Job: join the two spars of a drone's V-tail and hold the tail to the fuselage, removable with one hex key.

Datum: centreline, y aft, z up from the pillar tops; mm.

- Three pillars, 9.5 across and tapped M4, stand at (35, 27), (−35, 27) and (0, 112).
- Spars are 10 mm carbon tubes. Their inner ends are at x ±12.3, y 4, z 6.1. They run outward, swept back 17.2° in plan and rising 13.4°.
- A 9.5 mm post for another part stands at (0, 72) and passes upward.
- A latch block hangs over the middle, within 15 of the centreline, with its underside at z 22.5.
- A fairing leaves free y −15 to 135, and x ±51 at the front, narrowing to ±40 at the back.
- Each spar brings up to 20 N·m of bending. With one side up and the other down, each front pillar takes 570 N.
- 150 a year.

The spars' bending must cross the middle, and the rest must reach three screws. So the yoke is a swept beam with a triangular frame behind it, in one piece of 6061-T6 milled from plate in two set-ups.

- The beam is 15.6 mm wide along y and follows the spars' sweep, which leaves over 2 mm beside each 10.2 mm socket. The sockets run about 38 mm deep and are drilled in a jig that sets both angles.
- The beam's ends are 23.5 mm high, to cover the rising sockets. Its middle is cut to 18 mm, which clears the latch block by 6 mm.
- With the bore taken out, up to 1.5 mm off mid-height, the 18 mm section has about 660 mm³: 20 N·m gives 30 MPa.
- The frame is 9 mm thick, with a window for the post.
- Shallow 1.5 mm recesses drop over the pillar tops. They place the tail before any screw goes in, and carry side loads past the screws.

The model, in CadQuery:

```python
"""Tail yoke. z = 0 is its underside, 1.5 below the pillar tops."""

import math
import cadquery as cq

DIHEDRAL = 14
TAIL_SWEEP = 9
TAIL = (
    cq.Location((66, 1585, 494))
    * cq.Location((0, 0, 0), (0, 1, 0), -DIHEDRAL)
    * cq.Location((0, 0, 0), (0, 0, 1), TAIL_SWEEP)
)
TAIL_SPAR, TAIL_SPAR_ENDS = 10, ((-78, -138.5, 0), (477, -63, 0))
TAIL_POST = 9.525
YOKE, YOKE_FEET, YOKE_PILOT = cq.Location((0, 1432, 473)), [(35, 27), (-35, 27), (0, 112)], 1.5
YOKE_LEVELS, YOKE_STEP_X, YOKE_BEAM = (9, 18, 23.5), 24, 15.6  # tops of the frame, of the beam's middle and of its ends; the beam's width along y
YOKE_OUTLINE = [(0, -7.6, 8), (50, 8, 2), (0, 129, 6.5), (-50, 8, 2)]
YOKE_WINDOW = [(0, 8, 6), (27, 16.4, 4), (27, 45.4, 10), (0, 110.7, 4), (-27, 45.4, 10), (-27, 16.4, 4)]


def cornered(corners, z=0):
    """A closed outline in the XY plane through (x, y) or (x, y, corner radius)."""
    points = [cq.Vector(*c[:2]) for c in corners]
    outline = cq.Workplane("XY", origin=(0, 0, z))
    for k, corner in enumerate(corners):
        p = points[k]
        back, on = (points[k - 1] - p).normalized(), (points[(k + 1) % len(points)] - p).normalized()
        radius, half = (*corner, 0)[2], back.getAngle(on) / 2
        start, end = p + back * (radius / math.tan(half)), p + on * (radius / math.tan(half))
        outline = outline.lineTo(start.x, start.y) if k else outline.moveTo(start.x, start.y)
        if radius:
            middle = p + (back + on).normalized() * (radius * (1 / math.sin(half) - 1))
            outline = outline.threePointArc((middle.x, middle.y), (end.x, end.y))
    return outline.close()


def flipped(corners):
    return [(-c[0], *c[1:]) for c in corners]


def yoke_socket(side):
    """The floor of a tail spar's socket in the yoke, and the way out of it."""
    a, b = (cq.Vector(*(YOKE.inverse * TAIL * cq.Location(end)).toTuple()[0]) for end in TAIL_SPAR_ENDS)
    a, run = cq.Vector(a.x * side, a.y, a.z), cq.Vector((b - a).x * side, (b - a).y, (b - a).z).normalized()
    return a - run * 0.3, run


def behind_beam():
    """An outline round all of the yoke that lies behind its beam."""
    (_, nose, _), (x, y, _), (_, tail, _) = YOKE_OUTLINE[:3]
    half = [(1.4 * x, nose + YOKE_BEAM + 1.4 * (y - nose)), (1.4 * x, tail + 20)]
    return [(0, nose + YOKE_BEAM, 6), *half, *flipped(half)[::-1]]


frame, middle, tall = YOKE_LEVELS
result = (
    cornered(YOKE_OUTLINE).extrude(tall)
    .cut(cornered(YOKE_WINDOW).extrude(tall))
    .cut(cq.Workplane("XY").pushPoints(YOKE_FEET).circle(2.25).extrude(tall))
    .cut(cornered(behind_beam(), frame).extrude(tall - frame))
    .cut(cq.Workplane("XY", origin=(0, 10, middle)).rect(2 * YOKE_STEP_X, 60).extrude(tall - middle))
    .cut(cq.Workplane("XY").pushPoints(YOKE_FEET).circle((TAIL_POST + 0.2) / 2).extrude(YOKE_PILOT))
)
for floor, run in map(yoke_socket, (1, -1)):
    socket = cq.Workplane(cq.Plane(origin=floor, normal=run)).circle((TAIL_SPAR + 0.2) / 2).extrude(60)
    result = result.cut(socket)
```
